The side brush of a cleaning robot needs a hub that the owner can pull off and push on by hand. It holds bought nylon tufts, 3.4 mm thick at the root, which must sweep the floor out to a radius of 85 mm. Each tuft is pressed into a drilled hole under a wire staple.

Measure heights from the floor, on the brush's axis. The drive shaft ends at z = 20.5 mm. In it is a square hole, 5.6 mm across with 0.8 mm corners, that narrows to 5.36 mm at z = 32 mm and then opens into a round bore of 7.5 mm. The recess in the robot's belly has a radius of 15 mm between z = 17 and 20.5 mm; below that it widens to 44 mm at z = 9 mm.

It turns at 160 rpm with 0.03 N m, and 0.1 N m when something jams. Hair, grit and wet floors are normal. With two on each robot, plan for 200,000 a year plus spares.

Pulling the brush off by hand calls for a snap that bends many times, so I choose polypropylene, injection moulded.

A square peg of 5.4 mm carries the torque. It is split by a 1.9 mm slit, and two barbs catch about 0.45 mm each over the ledge at z = 32 mm. Their undersides slope at 45°, so a straight pull frees them; I estimate 20 N, to be tested. A 9 mm shoulder stops against the shaft's end.

The disc is 28 mm across and leaves 1 mm in the recess, a narrow way in for hair. The corners of the three blocks over the sleeves reach a radius of 14.5 mm and leave only 0.5 mm. Three sleeves, 120° apart, slope down by 20°; their axes end at a radius of 24 mm, 8.3 mm over the floor, so that the tufts meet the floor at a flat angle. Each has a hole of 3.3 mm, 10 mm deep, for a tight fit on the tuft; the squeeze alone would not keep loose bristles in, so the wire staple, which is not drawn, anchors them at the bottom. The holes are drilled after moulding, which saves three sloping cores.

CAD program (CadQuery, mm):

```python
"""Brush hub."""

from math import cos, radians, sin, tan
import cadquery as cq

SIDES = (1, -1)  # left, right
DRAFT = 1.0
FINE_DRAFT = 0.6

FLANGE_Z = 20.5
BRUSH_ARMS = 3
BRUSH_HUB_D = 28
BRUSH_HUB_Z = 10.5
BRUSH_DISC_Z = 16
BRUSH_SQUARE = 5.4
SLEEVE_ROOT, SLEEVE_SLOPE, SLEEVE_LENGTH, SLEEVE_D, TUFT_D, TUFT_DEPTH = (9, 13.8), 20, 16, 5.4, 3.4, 10
PEG_CATCH_Z = 32
PEG_BARB_W = 3


def level(z):
    return cq.Workplane("XY", origin=(0, 0, z))


# The root of one of the hub's sleeves, looking along it.
sleeve_plane = cq.Plane(
    origin=(SLEEVE_ROOT[0], 0, SLEEVE_ROOT[1]),
    xDir=(0, 1, 0),
    normal=(cos(radians(SLEEVE_SLOPE)), 0, -sin(radians(SLEEVE_SLOPE))),
)

drilled = True

top = BRUSH_DISC_Z + 2
hub = (
    cq.Workplane("XZ")
    .polyline([(0, BRUSH_HUB_Z), (10, BRUSH_HUB_Z), (10.6, BRUSH_DISC_Z), (0, BRUSH_DISC_Z)])
    .close()
    .revolve(360, (0, 0, 0), (0, 1, 0))
    .faces("<Z").edges().fillet(1)
)
disc = level(BRUSH_DISC_Z).circle(BRUSH_HUB_D / 2).extrude(top - BRUSH_DISC_Z).faces("<Z").edges().fillet(0.8)
body = hub.union(disc)

sleeve = cq.Workplane(sleeve_plane).circle(SLEEVE_D / 2).extrude(SLEEVE_LENGTH)
block = (
    level(BRUSH_HUB_Z + 1)
    .center(11.5, 0)
    .rect(5.6, SLEEVE_D + 0.4)
    .extrude(top - BRUSH_HUB_Z - 1, taper=FINE_DRAFT)
)
tuft_hole = (
    cq.Workplane(sleeve_plane)
    .workplane(offset=SLEEVE_LENGTH - TUFT_DEPTH)
    .circle((TUFT_D - 0.1) / 2)
    .extrude(TUFT_DEPTH)
)
for angle in range(0, 360, 360 // BRUSH_ARMS):
    body = body.union(sleeve.rotate((0, 0, 0), (0, 0, 1), angle))
    body = body.union(block.rotate((0, 0, 0), (0, 0, 1), angle))
    if drilled:
        body = body.cut(tuft_hole.rotate((0, 0, 0), (0, 0, 1), angle))
body = body.cut(level(top).circle(17 / 2).extrude(BRUSH_HUB_Z + 2.2 - top, taper=DRAFT))

# a split square peg, whose two ramps let go at a pull of about 20 N
face, tip = BRUSH_SQUARE / 2 - (PEG_CATCH_Z - FLANGE_Z) * tan(radians(FINE_DRAFT)), PEG_CATCH_Z + 2.8
square = cq.Sketch().rect(BRUSH_SQUARE, BRUSH_SQUARE).vertices().fillet(0.8).reset()
body = body.union(level(BRUSH_HUB_Z + 2).circle(9 / 2).extrude(FLANGE_Z - BRUSH_HUB_Z - 2, taper=DRAFT))
body = body.union(level(FLANGE_Z).placeSketch(square).extrude(tip - FLANGE_Z, taper=FINE_DRAFT))
for s in SIDES:
    barb = [
        (face - 0.3, PEG_CATCH_Z - 0.4),
        (face + 0.55, PEG_CATCH_Z + 0.45),
        (face + 0.55, PEG_CATCH_Z + 0.9),
        (face - 0.3, tip - 0.1),
    ]
    body = body.union(
        cq.Workplane("XZ").polyline([(s * x, z) for x, z in barb]).close().extrude(PEG_BARB_W / 2, both=True)
    )
    body = body.cut(
        level(FLANGE_Z + 2.5)
        .center(0, s * 3.5)
        .rect(2 * 0.78, 5)
        .extrude(BRUSH_HUB_Z + 2.2 - FLANGE_Z - 2.5, taper=FINE_DRAFT)
    )
body = body.cut(level(tip).rect(2 * 0.93, 12).extrude(FLANGE_Z + 2.5 - tip, taper=FINE_DRAFT))

result = body
```
